Four 6 mm hoses run through a bend in a robot's wrist, past greased bevel gears. They need a smooth fixed duct that also keeps the grease in.

The two axes cross at 70 degrees; distances are from the crossing.

- A gear turns round the duct on each axis, at up to 975 deg/s. Each has a rib with a 43 mm hole from 19.5 to 21 mm, then a PTFE lip seal for 42 mm from 21 to 24 mm, which is pushed on from the end.
- Tubes with a 43 mm bore follow; they narrow at 28 mm.
- Clear way for the hoses: 38 mm.
- The housing has a 100 mm bore round the second axis, with a seat at 8 mm and two M4 threads on 90 mm, 30 degrees either side of the point opposite the gears' mesh.
- Outside the duct itself, keep free: beyond 15 mm from the second axis toward the mesh, and from 15 mm outward along that axis.
- 300 a year.

A bent tube, two seal tracks and a flange in one piece suggest an investment casting; welding a flange to a thin bend would distort it. Stainless 420 casts well, resists damp grease and can be hardened for the lips.

The duct is 40 mm inside and 43.2 outside, bent on a 23 mm radius. From 18 mm on, each leg is turned and ground to 42, because the cast body would not pass the gear's 43 mm rib. That leaves a 1 mm wall under the seal. The last 1.5 mm taper to 41.2 and open the lip. Both legs end at 27 mm, inside the tubes. The hoses turn with the tubes and would chafe on square edges at the bore's two mouths, so both inner edges have a 0.3 mm round, half of the 0.6 mm wall there.

The flange is turned to fit the 100 mm bore, and its seat is milled at 8 mm. It is 3.5 mm thick, spot-faced to 3 under the two screw heads. On the mesh side it is cut off 12 mm from the axis, clear of the other gear. Two screws suffice, as only seal drag loads the part.

The part in CadQuery (millimetres):

```python
"""Knee liner."""

import math
import cadquery as cq

SLIP = 0.06  # a spigot is so much under its bore
CLEAR = {3: 3.4, 4: 4.5, 5: 5.5, 6: 6.6, 8: 9, 10: 11, 12: 13.5, 16: 17.5, 20: 22}
BEND = 70
PASSAGE = 40
LINER_D = 42
LINER_BODY = 43.2
LINER_BEND = 23
LINER_TRACK, LINER_LEG, LINER_LEAD, LINER_RISE = 18, 27, 1.5, 0.4  # a ground track on each leg, with a taper for its seal
LINER_MOUTH = 0.3  # the round inside each mouth, where the hoses turn against it
LINER_SEAT, LINER_FLANGE, LINER_EDGE, LINER_HUB, LINER_SPOT, LINER_SKIM, LINER_BLEND = 8, 3, 12, 45, 11, 0.5, 0.8  # the flange that locates a liner in its housing
PILOT, PCD, SPREAD = 100, 90, 30


def polar(r, angle):
    return r * math.cos(math.radians(angle)), r * math.sin(math.radians(angle))


LINER_LEGS = (0, 180 - BEND)  # each leg's turn from +Z about Y


def liner_elbow(d):
    tangent = LINER_BEND * math.tan(math.radians(BEND / 2))
    path = (
        cq.Workplane("XZ")
        .moveTo(0, LINER_LEG)
        .lineTo(0, tangent)
        .tangentArcPoint(polar(tangent, BEND - 90), relative=False)
        .lineTo(*polar(LINER_LEG, BEND - 90))
    )
    return cq.Workplane("XY", origin=(0, 0, LINER_LEG)).circle(d / 2).sweep(path)


def liner_flange(d, z, height):
    """Cut back where the bevel gears mesh."""
    beyond = cq.Workplane("XY", origin=(LINER_EDGE + d / 2, 0, z)).rect(d, d).extrude(height)
    return cq.Workplane("XY", origin=(0, 0, z)).circle(d / 2).extrude(height).cut(beyond)


def liner_hub(z, height):
    """What stays as cast on the flange's back, inside its milled seat."""
    side = cq.Workplane("XY", origin=(LINER_HUB / 2, 0, z)).rect(LINER_HUB, LINER_HUB).extrude(height)
    return cq.Workplane("XY", origin=(0, 0, z)).circle(LINER_HUB / 2).extrude(height).union(side)


def is_flange_root(edge):
    """The curves where the flange's two sides meet the elbow."""
    return (
        edge.geomType() not in ("LINE", "CIRCLE")
        and edge.BoundingBox().zlen < 0.1
        and LINER_SEAT - 1 < edge.Center().z < LINER_SEAT + LINER_FLANGE + 1
    )


back = LINER_SEAT - LINER_SKIM

liner = (
    liner_elbow(LINER_BODY)
    .union(liner_flange(PILOT - SLIP, back, LINER_FLANGE + 2 * LINER_SKIM))
    .edges()
    .filter(is_flange_root)
    .fillet(LINER_BLEND)
    .cut(liner_elbow(PASSAGE))
)

track = (
    cq.Workplane("XZ")
    .polyline([
        ((LINER_BODY + 1) / 2, LINER_TRACK),
        (LINER_D / 2, LINER_TRACK),
        (LINER_D / 2, LINER_LEG - LINER_LEAD),
        (LINER_D / 2 - LINER_RISE, LINER_LEG),
        ((LINER_BODY + 1) / 2, LINER_LEG),
    ])
    .close()
    .revolve(360, (0, 0, 0), (0, 1, 0))
)
for turn in LINER_LEGS:
    along = cq.Vector(math.sin(math.radians(turn)), 0, math.cos(math.radians(turn)))
    liner = (
        liner.cut(track.rotate((0, 0, 0), (0, 1, 0), turn))
        .faces(cq.selectors.DirectionMinMaxSelector(along, True))
        .edges(cq.selectors.RadiusNthSelector(0))  # the end's inner edge
        .fillet(LINER_MOUTH)
    )

liner = liner.cut(liner_flange(PILOT + 1, back, LINER_SKIM).cut(liner_hub(back, LINER_SKIM)))

liner = (
    liner.copyWorkplane(cq.Workplane("XY", origin=(0, 0, LINER_SEAT + LINER_FLANGE + LINER_SKIM)))
    .pushPoints([polar(PCD / 2, 180 + side * SPREAD) for side in (-1, 1)])
    .cboreHole(CLEAR[4], LINER_SPOT, LINER_SKIM, depth=LINER_FLANGE + LINER_SKIM)
)

result = liner
```
